At each end of its stroke the piston of a small air cylinder lands on a soft ring held in the end cap. That ring is the part wanted, 6,000 a year. All heights are from the floor of its seat.

- Seat: 22 mm bore, with a groove 23 mm across and 0.9 mm high at the floor. From 1.5 mm up it opens to 25.5 mm. The cap's face is at 2.8 mm.
- The piston, flat over the ring, must touch at 4.05 mm.
- A 12 mm rod passes through the front one without touching.
- Each stop brings 0.4 J, on top of a steady 1,138 N. Piston and cap must not meet.
- Air comes in outside the ring and must also reach the piston inside it while it rests there.
- It is pushed in by hand, stays without glue, and works at -20 to 80 °C.

The ring has to absorb 0.4 J within the 1.25 mm between piston and cap. I choose TPU of 98 Shore A and fill the seat: 22 mm outside, 14 mm inside, which clears the rod by 1 mm all round.

The area is 226 mm², so at 60 MPa when warm the stiffness is about 60 x 226 / 4.05 = 3.4 kN/mm, or 3.2 with the notches and draft. The stop then takes 0.97 mm. That leaves 0.28 mm, to be confirmed by test at 80 °C.

A bead at the foot, 0.3 mm proud with a 45 degree lead, snaps into the groove. Four notches, 2 mm wide and 0.6 deep, let air through under the resting piston.

At 6,000 a year a simple two-plate mould pays. It parts at the top of the bead, and the walls above have 0.1 mm draft.

CAD program (build123d, mm):

```python
"""Bumper. A ring with a snap bead at its foot, and vents that let air under the resting piston."""

from build123d import *

CAP_L = 14.0
SPIGOT_L = 2.0
CAP_H = CAP_L + SPIGOT_L
NOSE_L = 1.2
ROD_SEAL_H = 4.0
WIPER_L = 0.8
ROD_SEAL_PLAY = 0.8
BUSH_L = 8.0
BUSH_AT = NOSE_L + ROD_SEAL_H - WIPER_L + ROD_SEAL_PLAY
SEAT_FLOOR = BUSH_AT + BUSH_L  # from the cap's outer face; the ring's own z = 0 lies here
SEAT_D, SEAT_DEPTH = 22.0, CAP_H - SEAT_FLOOR
STAND_OFF = 1.25  # proud of the cap's face over the seat
BUMPER_ID, BUMPER_H = 14.0, SEAT_DEPTH + STAND_OFF
BEAD, BEAD_H = 0.3, 0.7
BUMPER_DRAFT = 0.1
VENTS, VENT_W, VENT_DEPTH = 4, 2.0, 0.6

r, inner = SEAT_D / 2, BUMPER_ID / 2
with BuildPart() as bumper:
    with BuildSketch(Plane.XZ):
        Polygon((inner, 0), (r, 0), (r + BEAD, BEAD), (r + BEAD, BEAD_H), (r, BEAD_H), (r - BUMPER_DRAFT, BUMPER_H),
                (inner + BUMPER_DRAFT, BUMPER_H), (inner, BEAD_H), align=None)
    revolve(axis=Axis.Z)
    with BuildSketch(Plane.XY.offset(BUMPER_H)):
        with PolarLocations((r + inner) / 2, VENTS, start_angle=45):
            Rectangle(r, VENT_W)
    extrude(amount=-VENT_DEPTH, mode=Mode.SUBTRACT)

result = bumper.part
```
